A robot stands on a hollow pedestal whose square plan has cut-off corners, and this piece closes one of those corners. Measured from the pedestal's centre at floor level, the two neighbouring walls are 12 mm mild steel with inner faces 405 mm out; they end 337 mm from the centrelines, so the gap's inner edges stand at (405, 337) and (337, 405). The foot plate's upper face is at 20 mm and the top plate's underside at 770 mm, where the top plate's cut-off edge runs 544 mm from the centre. Hard braking at full reach can put 30 kN up or down through one corner, in a dry, dusty hall, and 1,600 pieces are needed a year.

The piece has to carry 30 kN between two plates and join two mild steel walls, so I make it of S235 too, which welds to them without preheating. A flat rectangle is enough: the laser cuts it and nothing is bent.

The height is the full 750 mm between foot and top. I make it 96.2 mm wide, so that its inner edges just touch the walls' inner edges. With square-cut edges this leaves a 45° groove open to the outside, ready for the weld.

At 12 mm thick the section is 1,154 mm², and 30 kN gives 26 MPa. Even standing alone with hinged ends it would buckle only at about 51 kN, and the walls hold both long edges. Its outer face lies 537 mm from the centre, which leaves nearly 8 mm of ledge under the top plate for a fillet weld.

CAD program (build123d, mm):

```python
"""Pedestal corner, drawn lying flat: x runs across the gap, y up the pedestal and z outward, from the middle of the inner face."""

import math
from build123d import *

PEDESTAL_H = 800
PEDESTAL_W, PEDESTAL_CORNER, PEDESTAL_WALL, PEDESTAL_LIP = 850, 80, 12, 8
TOP_T = 30
FOOT_T = 20
UP = (Align.CENTER, Align.CENTER, Align.MIN)
WALL_H = PEDESTAL_H - TOP_T - FOOT_T
WALL_AT = PEDESTAL_W / 2 - PEDESTAL_LIP - PEDESTAL_WALL
WALL_W = 2 * (WALL_AT - PEDESTAL_CORNER) + 24
CORNER_W = math.sqrt(2) * (WALL_AT - WALL_W / 2)

with BuildPart() as corner:
    Box(CORNER_W, WALL_H, PEDESTAL_WALL, align=UP)

result = corner.part
```
